In a chiller, a flow switch proves that coolant returns from the user's instrument. A relief valve spills surplus coolant back to the tank, and this spill must not pass the switch. This part joins the two streams behind it. Distances run along the flow from the switch's end face.

- The switch ends in a G3/8 female thread, 10.5 mm deep.
- The spill arrives at right angles, on an axis 9 mm from that face, through a fitting with a G1/4 male thread 8 mm long.
- The joined stream leaves in line, through a hose fitting with a G3/8 male thread 8 mm long. The hose is flexible.
- Up to 6 L/min in total, at about 1 bar. No passage may be narrower than 8 mm.
- Water or ethylene glycol, -15 to +35 °C.
- Threads are closed with sealant.
- 1,500 pieces a year.

Two of the three connections share one axis, so this is a lathe part: hexagon bar with a male thread at one end and a female one at the other. Only the spill port needs the mill, and a flat of the hexagon gives it a square face. C360 brass machines freely and withstands water and glycol.

The through bore is 10.5 mm. At 6 L/min the coolant moves at 100 cm³/s / 0.87 cm² = 1.2 m/s, and about 2 mm of wall remains under the root of the male thread.

The bar is 27 mm across flats because of the spill fitting. Its 8 mm thread then ends 5.5 mm from the axis, just outside the bore's 5.25 mm radius. In a 24 mm bar it would stick 1.25 mm into the stream.

The hexagon is 30 mm long. The spill thread reaches to 15.6 mm from the switch, and the drilling for the hose fitting, 14 mm deep, keeps its full width only down to 16 mm. The male thread is 9 mm long and so does not bottom in the switch.

CAD program (OpenSCAD, mm):

```openscad
// Return tee.

$fn = 96;

G14 = [13.16, 1.337];  // ISO 228: diameter, pitch
G38 = [16.66, 1.337];
CORE_G14 = 11.8;  // tap drills
CORE_G38 = 15.25;
TAPPED_G14 = 10;  // depth of each port's thread
TAPPED_G38 = 11;
DRILL_POINT = 0.3;  // of a drill's diameter
MOUTH = 0.4;  // chamfer at a thread's mouth
FITTING_FLATS = 27;
RETURN_TEE_LONG = 30;
RETURN_TEE_NOSE = 9;
RETURN_TEE_BORE = 10.5;
SPILL_IN_Z = 9;
THREAD_RELIEF = 3;
eps = 0.01;


// A threaded port that goes in along +z from its mouth at z = 0, and ends in the drill's point.
module port(size, tapped, core, depth) {
    r = size[0] / 2;
    rotate_extrude()
        polygon([
            [0, -eps],
            [r + MOUTH, -eps],
            [r + MOUTH, 0],
            [r, MOUTH],
            [r, tapped],
            [core / 2, tapped],
            [core / 2, depth],
            [0, depth + DRILL_POINT * core]
        ]);
}


// Section of a male thread under a shoulder at z = 0, from its chamfer to its relief.
function stud_end(size, long) =
    let (d = size[0], root = round(10 * (d - 1.5 * size[1])) / 10)
    [
        [root, -long],
        [d, (d - root) / 2 - long],
        [d, -THREAD_RELIEF],
        [root, 1 - THREAD_RELIEF],
        [root, 0]
    ];


// Section of the chamfer that takes off a hexagon's corners at its upper end.
function crown(flats, z) = [[1.2 * flats, z - 0.07 * flats], [0.96 * flats, z]];


module hexagon(flats, z0, z1) {
    translate([0, 0, z0])
        cylinder(r = flats / 2 / cos(30), h = z1 - z0, $fn = 6);
}


// A body of revolution about z, from the [diameter, z] corners of its section.
module turned(profile) {
    rotate_extrude()
        polygon([for (p = profile) [p[0] / 2, p[1]]]);
}


// Hexagon bar with a male thread below it.
module hexagon_fitting(size, nose, long) {
    intersection() {
        hexagon(FITTING_FLATS, -nose - eps, long + eps);
        turned(concat(
            [[0, -nose]],
            stud_end(size, nose),
            [[1.2 * FITTING_FLATS, 0]],
            crown(FITTING_FLATS, long),
            [[0, long]]
        ));
    }
}


module turned_return_tee() {
    difference() {
        hexagon_fitting(G38, RETURN_TEE_NOSE, RETURN_TEE_LONG);
        translate([0, 0, -RETURN_TEE_NOSE - eps])
            cylinder(d = RETURN_TEE_BORE, h = RETURN_TEE_LONG + eps);
        translate([0, 0, RETURN_TEE_LONG])
            rotate([180, 0, 0])
                port(G38, TAPPED_G38, CORE_G38, TAPPED_G38 + 3);
    }
}


difference() {
    turned_return_tee();
    // spill
    translate([0, -FITTING_FLATS / 2, SPILL_IN_Z])
        rotate([-90, 0, 0])
            port(G14, TAPPED_G14, CORE_G14, FITTING_FLATS / 2);
}
```
